This is the upper half of a portable toilet's waste tank; it also houses the drop valve. 50,000 a year. Datum: weld plane, under the bowl's outlet; y rearward, z up.

- Lower half: 3 mm wall, 349 x 400 mm, R45, with a weld bead that stands out 2 mm, side recesses 108 wide and 44 deep, and a hand hole 110 x 32 at y 155.
- Rinse tank: rests at z 55. Its underside leaves room for a valve housing 148 mm wide, y -162 to 78, to z 107, and for a cap, 82 mm across, at (-100, 128), to z 87. A notch, open to the front, 108 mm wide at its foot and 82 mm at z 107, clears the pull rod's gland and handle.
- Blade: 100 x 4 mm, underside at z 86, sliding between y -148 and 58.
- Valve plate: lands at z 91; ten 3.5 mm screws at x ±63, y -144, -96, -46, 0, 46.
- Pull rod: 8 mm, axis z 79, leaving forward through an 8 x 2.5 O-ring; its bushing has screws at x ±14.
- Latch links: 7 mm trunnions at x ±152, z 27, with 3 mm pins in their ends, pulling up with 130 N.
- Pouring cap: 64 mm neck, 6 mm pitch.

The sitter puts 1,960 N on the roof. Waste, gas, 0 to 60 °C.

Polypropylene welds to the lower half and stands the waste, and one injection mould can form all these seats at once. Walls are 3 mm.

The valve sits in a hump that rises 36 mm above the roof, so the blade stays above the waste. Two ledges 6 mm wide carry the blade, with 0.3 mm of play each side. Between them the track is open to the tank, so dirt falls through, and its front end stops the stroke.

All screw bosses are blind: their pilot holes end in a closed floor, so no screw makes a leak. The rod's gland has a 20 degree lead-in, so that the O-ring isn't cut on entry.

Hooked ears take each link's trunnions from below. At 130 N, two ears about 3.8 mm thick bear on 7 mm trunnions with 2.4 MPa. Two keepers beside them stand under the pins that are fitted later. The spout's neck has a 58 mm bore. Slides form its thread and the gland.

The model, in CadQuery:

```python
"""Waste tank top."""

import cadquery as cq
from math import radians, tan

WIDTH, LENGTH, CORNER, WALL, BEAD = 349, 400, 45, 3, 2
WASTE_SEAM = 51
JOINT = 106
WASTE_TOP = (WASTE_SEAM, 0), (91, 1.5), (JOINT, 16.5)
RECESS_W, RECESS_D, RECESS_BEVEL = 108, 44, 9
GRIP_W, GRIP_L, GRIP_H, GRIP_Y = 110, 32, 32, 155  # carrying grip at the rear
HUMP_W, HUMP_FRONT, HUMP_REAR, HUMP_TOP, HUMP_DRAFT = 148, -162, 78, 142, 3
BLADE_W = 100
BLADE_Z = 137
BLADE_FRONT = -56
BLADE_REAR = 58
STROKE = 92
RAIL_W = 6
ROD_D = 8
ROD_Z = 130
GLAND_Y = -171
GLAND_D = 12.3
GLAND_L = 8
GLAND_SCREW = 14
BUSH_PAD = 6
PLATE_SCREWS, COVER_SCREWS = [[(x, y) for x in (-63, 63) for y in rows] for rows in ((-96, -144), (-46, 0, 46))]
PIVOT = (152, 78)
KNEE = (139.5, 59.5)
LINK_EYE = 9
TRUNNION_D = 7
PIVOT_PIN_D = 3
EAR_Y, EAR_T, EAR_LIP, KEEPER_Y, KEEPER_T, KEEPER_GAP, TAIL_STOP = 9.8, 4, 5, 16, 2.4, 0.2, 74.9
SHEET = 2.5
SPOUT_D = 64
SPOUT_TOP = 130
SPOUT_AT = (-100, 128)
PITCH = 6
TURNS = 1.5
THREAD_H = 2.5
THREAD_Z = -14.5
NECK_L = 20
RIM_CHAMFER = 1.7
LEAD_H, LEAD_ANGLE, LEAD_R = 1.5, 20, 0.3  # the lead-in to each O-ring's seat, after ISO 3601-2
SCREW_L = 16
PILOT_D = 2.8
PILOT_L = 14.5
BOSS_D = 8
PLAY = 0.3


def lean(height, draft):
    return abs(height) * tan(radians(draft))


def together(*parts):
    """Several pieces on one stack."""
    stack = cq.Workplane()
    for part in parts:
        stack.add(part)
    return stack


def polygon_face(points):
    return cq.Face.makeFromWires(cq.Wire.makePolygon(points, close=True))


def rounded(width, length, radius, z, at=(0, 0)):
    """The outline of a round-cornered rectangle at that height."""
    (x, y), w, l = at, width / 2, length / 2
    face = polygon_face([(x - w, y - l, z), (x + w, y - l, z), (x + w, y + l, z), (x - w, y + l, z)])
    return face.fillet2D(radius, face.Vertices()).outerWire()


def pad(width, length, radius, z0, z1, at=(0, 0), draft=1, edge=0):
    """A round-cornered block of that size at z0; it narrows toward z1, where its edge may be rounded."""
    less = lean(z1 - z0, draft)
    ends = [
        rounded(width, length, radius, z0, at),
        rounded(width - 2 * less, length - 2 * less, radius - less, z1, at),
    ]
    block = cq.Workplane(obj=cq.Solid.makeLoft(ends, True))
    if edge:
        block = block.edges(">Z" if z1 > z0 else "<Z").fillet(edge)
    return block


def turned(*points):
    """An outline of (radius, z), or (radius, z, fillet), revolved about Z."""
    face = polygon_face([(p[0], 0, p[1]) for p in points])
    for r, z, size in (p for p in points if len(p) == 3):
        corner = cq.Vector(r, 0, z)
        face = face.fillet2D(size, [min(face.Vertices(), key=lambda v: (v.Center() - corner).Length)])
    return cq.Workplane("XZ").add(face.outerWire()).toPending().revolve(360, (0, 0, 0), (0, 1, 0))


def peg(d, z0, z1, at=(0, 0), draft=0):
    return turned((0, z0), (d / 2, z0), (d / 2 - lean(z1 - z0, draft), z1), (0, z1)).translate((*at, 0))


def peg_y(d, y0, y1, at=(0, 0), draft=0):
    return peg(d, y0, y1, draft=draft).rotate((0, 0, 0), (1, 0, 0), -90).translate((at[0], 0, at[1]))


def both_sides(shape):
    return together(shape, shape.rotate((0, 0, 0), (0, 0, 1), 180))


def boss(z, at):
    """A blind screw boss that hangs under a face at z."""
    return peg(BOSS_D, z - 1, z - PILOT_L - SHEET, at, 1)


def pilot(z, at):
    return peg(PILOT_D, z, z - PILOT_L, at, 0.6)


def ring_seat(d, depth, draft=0):
    """An O-ring's bore, with a lead-in whose edges are rounded; its mouth lies at z = 0."""
    throat, floor = [d / 2 - lean(z, draft) for z in (LEAD_H, depth)]
    mouth = throat + lean(LEAD_H, LEAD_ANGLE)
    return turned((0, -depth), (floor, -depth), (throat, -LEAD_H, LEAD_R), (mouth, 0, LEAD_R), (mouth + 1, 0), (mouth + 1, 1), (0, 1))


def hull(rows, skin):
    """A chamfered shell's outside, or with skin the room inside it."""
    mitre = lean(skin, 22.5)
    sections = []
    for (z, inset), down, further in zip(rows, (0, mitre, skin), (skin, skin, mitre)):
        less = inset + further
        sections.append(rounded(WIDTH - 2 * less, LENGTH - 2 * less, CORNER - less, z - down))
    body = cq.Workplane(obj=cq.Solid.makeLoft(sections, True))
    return body.edges(">>Z or >>Z[-3]").fillet(5 - skin)


def bead(seam):
    """Half of the weld flange."""
    flange = pad(WIDTH + 2 * BEAD, LENGTH + 2 * BEAD, CORNER + BEAD, seam, seam + BEAD, draft=5, edge=1.2)
    return flange.cut(pad(WIDTH - WALL, LENGTH - WALL, CORNER - WALL / 2, seam - 1, seam + 5))


def ridge(points, turns):
    """An outline of (radius, z) swept along the right-hand helix of the necks."""
    helix = cq.Wire.makeHelix(PITCH, PITCH * turns, points[0][0], center=cq.Vector(0, 0, points[0][1]))
    return cq.Workplane("XZ").polyline(points).close().sweep(helix, isFrenet=True)


def flank(depth):
    """The height of the thread's loaded flank, so far out from its root."""
    return THREAD_Z + depth * tan(radians(10))


def neck(d, height):
    """A threaded neck, its rim at z = 0; the rim is narrow, so that a hand can squeeze the gasket on it."""
    r, shoulder = d / 2, d / 2 + THREAD_H + 0.2
    body = turned((0, -height), (shoulder + 0.1, -height), (shoulder, -NECK_L), (r, 1.5 - NECK_L), (r, -RIM_CHAMFER), (r - RIM_CHAMFER, 0), (0, 0))
    return body.union(ridge([(r - 0.4, flank(-0.4)), (r + THREAD_H, flank(THREAD_H)), (r + THREAD_H, flank(THREAD_H) + 1), (r - 0.4, THREAD_Z + 3.2)], TURNS))


def neck_bore(d, height):
    return peg(d - 2 * SHEET, -height - WALL - 1, 1, draft=1)


def hump(grow, top, edge):
    return pad(HUMP_W + 2 * grow, HUMP_REAR - HUMP_FRONT + 2 * grow, 14 + grow, JOINT - 4, top, (0, (HUMP_FRONT + HUMP_REAR) / 2), HUMP_DRAFT, edge)


def latch_recess(far, skin):
    """The recess in the waste tank's side, bevelled at its mouth."""
    sections = []
    for z, grow in ((WASTE_SEAM, skin), (far, skin + lean(far - WASTE_SEAM, 1.5))):
        back, half, bend = WIDTH / 2 - RECESS_D - grow, RECESS_W / 2 + grow, WIDTH / 2 - RECESS_BEVEL - grow * 0.4
        plan = polygon_face([(back, -half, z), (bend, -half, z), (bend + 20, -half - 20, z), (bend + 20, half + 20, z), (bend, half, z), (back, half, z)])
        plan = plan.fillet2D(3 + grow, [v for v in plan.Vertices() if abs(v.X - back) < 0.1])
        plan = plan.fillet2D(7 - grow, [v for v in plan.Vertices() if abs(v.X - bend) < 0.1])
        sections.append(plan.outerWire())
    return cq.Workplane(obj=cq.Solid.makeLoft(sections, True))


def waste_form(rows, skin):
    """The top half of the waste tank, with the latch recesses and the carrying grip."""
    far, bar = rows[2][0] + 1, WASTE_SEAM + GRIP_H / 2 - skin

    def recess_rim(edge):
        """Where a recess breaks through the side, the chamfer and the top."""
        c = edge.Center()
        return abs(c.y) < RECESS_W / 2 + 16 and (c.z > rows[1][0] - 6 or abs(c.x) > WIDTH / 2 - 2.5)

    def grip_rim(edge):
        """Where the grip's opening meets the top of the bar."""
        c = edge.Center()
        return abs(c.z - bar) < 0.1 and abs(c.x) < GRIP_W / 2 + 1 and abs(c.y - GRIP_Y) < GRIP_L / 2 + 1

    form = hull(rows, skin).cut(both_sides(latch_recess(far, skin)))
    if not skin:
        form = form.edges().filter(recess_rim).fillet(2.5)
        form = form.union(bead(WASTE_SEAM).cut(both_sides(latch_recess(far, 2.5))))
    form = form.cut(pad(GRIP_W + 16 + 2 * skin, 3 * GRIP_L + 2 * skin, 16 + skin, bar, far, (0, GRIP_Y + GRIP_L - 8), -2))
    form = form.cut(pad(GRIP_W + 2 * skin, GRIP_L + 2 * skin, 12 + skin, WASTE_SEAM, far, (0, GRIP_Y), -2))
    if not skin:
        form = form.edges().filter(grip_rim).fillet(5)
    return form


def trunnion_way():
    """The side view of a trunnion's seat in its ear, which is open downward, and outward below the ear's lip."""
    (x, z), r = PIVOT, TRUNNION_D / 2 + 0.1
    return (
        cq.Workplane("XZ")
        .polyline([(x - r, z), (x - r - lean(z - WASTE_SEAM, 3), WASTE_SEAM), (x + 10, WASTE_SEAM), (x + 9, z - EAR_LIP), (x + r + lean(EAR_LIP, 3), z - EAR_LIP), (x + r, z)])
        .close()
        .extrude(EAR_Y + EAR_T, both=True)
        .union(cq.Workplane("XZ").moveTo(x, z).circle(r).extrude(EAR_Y + EAR_T, both=True))
    )


def latch_bracket():
    """Hooked ears take the link's trunnions from below, and two keepers stand under the pins in their ends. The rib stops the link both ways."""
    wall, r = WIDTH / 2 - RECESS_D - 2, TRUNNION_D / 2 + 0.1

    def fin(tip, thickness, top, y):
        return pad(tip - wall, thickness, 0.9, WASTE_SEAM, top, ((tip + wall) / 2, y), 0.6)

    ears = fin(PIVOT[0] + r + 4.5, EAR_T + 0.4, PIVOT[1] + r + 7, -EAR_Y)
    ears = ears.union(fin(PIVOT[0] + r + 4.5, EAR_T + 0.4, PIVOT[1] + r + 7, EAR_Y))
    ears = ears.cut(trunnion_way())
    for y in (-KEEPER_Y, KEEPER_Y):
        ears = ears.union(fin(PIVOT[0] + 2, KEEPER_T + 0.3, PIVOT[1] - PIVOT_PIN_D / 2 - KEEPER_GAP, y))
    return ears.union(fin(KNEE[0] - LINK_EYE / 2 + 0.05, WALL, TAIL_STOP, 0))


def rod_bore():
    return peg_y(ROD_D + PLAY, GLAND_Y, HUMP_FRONT + 2 * WALL, (0, ROD_Z))


screws, gland_screws = PLATE_SCREWS + COVER_SCREWS, [(x, ROD_Z) for x in (-GLAND_SCREW, GLAND_SCREW)]
front, rear = BLADE_FRONT - STROKE, BLADE_REAR + 4
track_l, track = rear - front, (0, (front + rear) / 2)

shell = waste_form(WASTE_TOP, 0)
shell = shell.union(hump(0, HUMP_TOP, 3.5))
shell = shell.union(neck(SPOUT_D, SPOUT_TOP - JOINT).translate((*SPOUT_AT, SPOUT_TOP)))
shell = shell.union(both_sides(latch_bracket()))

# Rod gland and its two screw bosses, over a ramp that gives their slide its draft
shell = shell.union(together(*[peg_y(d, HUMP_FRONT + WALL, GLAND_Y, at, 1) for d, at in [(GLAND_D + 2 * WALL, (0, ROD_Z)), *[(BOSS_D, at) for at in gland_screws]]]))
ramp = (
    cq.Workplane("YZ")
    .polyline([(HUMP_FRONT + 1, JOINT - 1), (HUMP_FRONT + 1, JOINT + 0.6), (GLAND_Y - 8, JOINT), (GLAND_Y - 8, JOINT - 1)])
    .close()
    .extrude(GLAND_SCREW + 11, both=True)
)
shell = shell.union(ramp)
shell = shell.cut(waste_form(WASTE_TOP, WALL))
shell = shell.cut(hump(-WALL, HUMP_TOP - WALL, 1))
shell = shell.cut(neck_bore(SPOUT_D, SPOUT_TOP - JOINT).translate((*SPOUT_AT, SPOUT_TOP)))

# The blade's track: a sunk frame whose side ledges are its rails, open to the tank between them
shell = shell.union(pad(BLADE_W + 2 * WALL, track_l + 2 * SHEET, 4, HUMP_TOP - 1, BLADE_Z - SHEET, track))
shell = shell.union(together(*[boss(HUMP_TOP, at) for at in screws]))
shell = shell.cut(pad(BLADE_W + 2 * PLAY, track_l, 1.5, BLADE_Z, HUMP_TOP + 1, track, -1))
shell = shell.cut(pad(BLADE_W - 2 * RAIL_W, track_l - 1, 1.5, BLADE_Z - WALL, BLADE_Z + 1, track))
shell = shell.cut(together(*[pilot(HUMP_TOP, at) for at in screws]))
shell = shell.cut(together(*[peg_y(PILOT_D, GLAND_Y, GLAND_Y + SCREW_L - BUSH_PAD + 1, at, 0.6) for at in gland_screws]))
shell = shell.cut(ring_seat(GLAND_D + 0.1, GLAND_L, 0.6).rotate((0, 0, 0), (1, 0, 0), 90).translate((0, GLAND_Y, ROD_Z)))
shell = shell.cut(rod_bore())

result = shell.translate((0, 0, -WASTE_SEAM))
```
